- The load-bearing inside of a U-shaped push handle on a floor scrubber; a plastic grip hides most of it.
- Datum: the middle of the grip's axis.
- Ends: two metal arms with round sockets of 22.1 mm, parallel, their axes 414 mm apart. The socket floors lie 91 mm from the grip's axis, and a set screw presses on each end from the side.
- Grip: two half shells, 46 mm across outside, that follow corners of 33 mm centre-line radius. Four 3.5 mm screws pull them together through the core, two at 75 mm on either side of the datum and two at the middle of the corners.
- Load: 200 N anywhere on the grip, in any direction.
- Damp hands, detergent, outdoor ramps.
- 1,000 a year.

The sockets ask for 22 mm round ends and the grip for a bar of the same line, so one bent tube does it without a joint. I use stainless 304, 22 × 2 mm, bent twice to the grip's 33 mm radius. That is one and a half diameters, which a mandrel bender manages in this wall.

The worst places are the screw holes 75 mm from the middle of the bar: 200 N there, with the legs 414 mm apart, gives 18 N m, and with the 424 mm³ of section modulus that the hole leaves that is 42 MPa. The yield is above 200.

Each leg is 91 mm long from the bar's axis and stands on its socket's floor, so the set screws only have to stop it from pulling out. Four 4.2 mm holes go right through for the grip's screws. They are drilled in a jig after bending, because two of them lie in the bends. The tube is powder-coated, except at its ends, which have to enter the sockets.

The model, in CadQuery:

```python
"""Handle core."""

import math
import cadquery as cq

BOTH = (1, -1)  # left, right
handle_pivot, handle_bar, handle_angle, handle_x = (74, 826), (172, 887), 42, 207
core_d = 22
handle_bend_r = 33
tube_wall = 2
core_hole = 4.2

leg_l = round((handle_bar[1] - handle_pivot[1]) / math.sin(math.radians(handle_angle)))
bend_inset = handle_bend_r * (1 - math.sqrt(0.5))
bend_x = handle_x - bend_inset
grip_screws = [(s * 75, 0) for s in BOTH] + [(s * bend_x, -bend_inset) for s in BOTH]

path = (
    cq.Workplane("XY")
    .moveTo(-handle_x, -leg_l)
    .lineTo(-handle_x, -handle_bend_r)
    .threePointArc((-bend_x, -bend_inset), (-handle_x + handle_bend_r, 0))
    .lineTo(handle_x - handle_bend_r, 0)
    .threePointArc((bend_x, -bend_inset), (handle_x, -handle_bend_r))
    .lineTo(handle_x, -leg_l)
)

core = (
    cq.Workplane("XZ", origin=(-handle_x, -leg_l, 0))
    .circle(core_d / 2)
    .circle(core_d / 2 - tube_wall)
    .sweep(path)
)

screw_holes = (
    cq.Workplane("XY")
    .workplane(offset=-20)
    .pushPoints(grip_screws)
    .circle(core_hole / 2)
    .extrude(40)
)

result = core.cut(screw_holes)
```
